Once a turn this rotor must rise 1 to 2 mm above a platform, lift a stack of cards and push the bottom card forward, then sink fully out of the way. There are two per machine, 400,000 a year.

Its axis is a fixed 2 mm steel pin, 16.5 mm below the top of the platform that the cards lie on. The platform has a window 31.5 mm long and 14 mm wide above it. Depths are along the pin from the motor's face: the rotor runs between faces at 8.3 and 17.7. A PA6 gear drives it, with 24 teeth, module 0.6, 20 degrees, unshifted, between depths 7.5 and 12 at a centre distance of 21.6 mm. That gear turns at 1,000 rpm, and this one should run at half. Allow 0.15 mm backlash; the driving gear's teeth are already 0.075 mm thinner for half of it. Beyond depth 12.7 a 4.6 mm boss stands on the driving gear's axis.

The stack weighs about 1 N; a stalled motor gives 90 mN m here. No lubricant, and no marks on the cards.

Half speed from 24 teeth means 48. I mould gear and pusher in one piece of acetal, which slides on cards and on PA6 without grease.

The gear's tip radius is 15 mm, so it always stays 1.5 mm under the platform's top. Beside it a sector of 80 degrees reaches 18 mm, which is 1.5 mm above the platform and clears the neighbouring boss by at least 1.2. For the rest of the turn nothing stands above the platform.

The sector's ends lie 1 mm lower than its middle, so the stack is raised gradually and not thrown. Twelve flat-topped ribs, 0.7 mm high, give the bottom card a push without a sharp edge.

Gear and sector are each 4 mm wide and cored to 1.6 mm webs, with a 4.6 mm hub through both. The bore is 2.2 mm, and 0.5 mm collars leave 0.2 mm of end play on each side.

CAD program (CadQuery, mm):

```python
"""Kicker gear. Gear with a ribbed sector that pushes the bottom card; z = 0 is the gear's front face."""

from math import acos, cos, degrees, pi, radians, sin, tan
import cadquery as cq

THIN = 1.6
RIB = 1.2
MODULE = 0.6
BACKLASH = 0.15
KICKER_TEETH = 48
KICKER_W = 4
SECTOR_W = 4
KICKER_R = 18
SECTOR = 80
SECTOR_RIBS = 12
SECTOR_FALL = 1  # the sector's ends lie lower, so that it lifts the stack and doesn't throw it
BORE = 2.2
HUB_D = 4.6
COLLAR = 0.5


def lean(height, angle):
    return height * tan(radians(angle))


def polar(radius, angle):
    return radius * cos(radians(angle)), radius * sin(radians(angle))


def peg(d, z0, z1, draft=1):
    """A round boss or core that has this diameter at its tip, z1, and widens toward z0."""
    height = abs(z1 - z0)
    cone = cq.Solid.makeCone(d / 2 + lean(height, draft), d / 2, height, cq.Vector(0, 0, z0), cq.Vector(0, 0, z1 - z0))
    return cq.Workplane(obj=cone)


def teeth(count):
    """Outline of a spur gear, 20 degrees, with a tooth on +y."""
    pitch, pressure = MODULE * count / 2, radians(20)
    base, root, tip = pitch * cos(pressure), pitch - MODULE * 1.25, pitch + MODULE
    half = (pi / 2 - BACKLASH / MODULE / 2) / count + tan(pressure) - pressure
    flank = [(r, degrees(half - tan(acos(base / r)) + acos(base / r))) for r in (root, (2 * root + tip) / 3, tip)]
    step = 360 / count
    outline = cq.Workplane("XY", origin=(0, 0, -KICKER_W)).moveTo(*polar(root, 90 - flank[0][1]))
    for k in range(count):
        middle = 90 + k * step
        right = [polar(r, middle - a) for r, a in flank]
        left = [polar(r, middle + a) for r, a in flank]
        outline = (
            outline.threePointArc(right[1], right[2])
            .lineTo(*left[2])
            .threePointArc(left[1], left[0])
            .threePointArc(polar(root, middle + step / 2), polar(root, middle + step - flank[0][1]))
        )
    return outline.close()


def groove(outer, z0, z1):
    """The ring that is cored out between a gear's hub and its rim."""
    return peg(outer, z0, z1).cut(peg(HUB_D, z1, z0))


gear = teeth(KICKER_TEETH).extrude(KICKER_W).cut(groove(MODULE * (KICKER_TEETH - 8), -KICKER_W, -THIN))

first, step, low = 90 - SECTOR / 2, SECTOR / SECTOR_RIBS, KICKER_R - 0.7
ribs = [
    (r, first + step * (k + part))
    for k in range(SECTOR_RIBS)
    for r, part in ((low, 0.1), (KICKER_R, 0.38), (KICKER_R, 0.62), (low, 0.9))
]
crown = [polar(r - SECTOR_FALL * (2 * (angle - 90) / SECTOR) ** 2, angle) for r, angle in ribs]
sector = (
    cq.Workplane("XY")
    .polyline([polar(KICKER_R - 8, first), *crown, polar(KICKER_R - 8, first + SECTOR)])
    .close()
    .extrude(SECTOR_W)
    .cut(peg(2 * (low - SECTOR_FALL - RIB), SECTOR_W, THIN))
)

back_collar = cq.Workplane("XY", origin=(0, 0, -KICKER_W)).circle(HUB_D / 2).extrude(-COLLAR)
front_collar = cq.Workplane("XY", origin=(0, 0, SECTOR_W)).circle(HUB_D / 2).extrude(COLLAR)

result = (
    gear.union(sector)
    .union(peg(HUB_D, 0, SECTOR_W))
    .union(back_collar)
    .union(front_collar)
    .faces(">Z")
    .workplane(origin=(0, 0, 0))
    .hole(BORE)
)
```
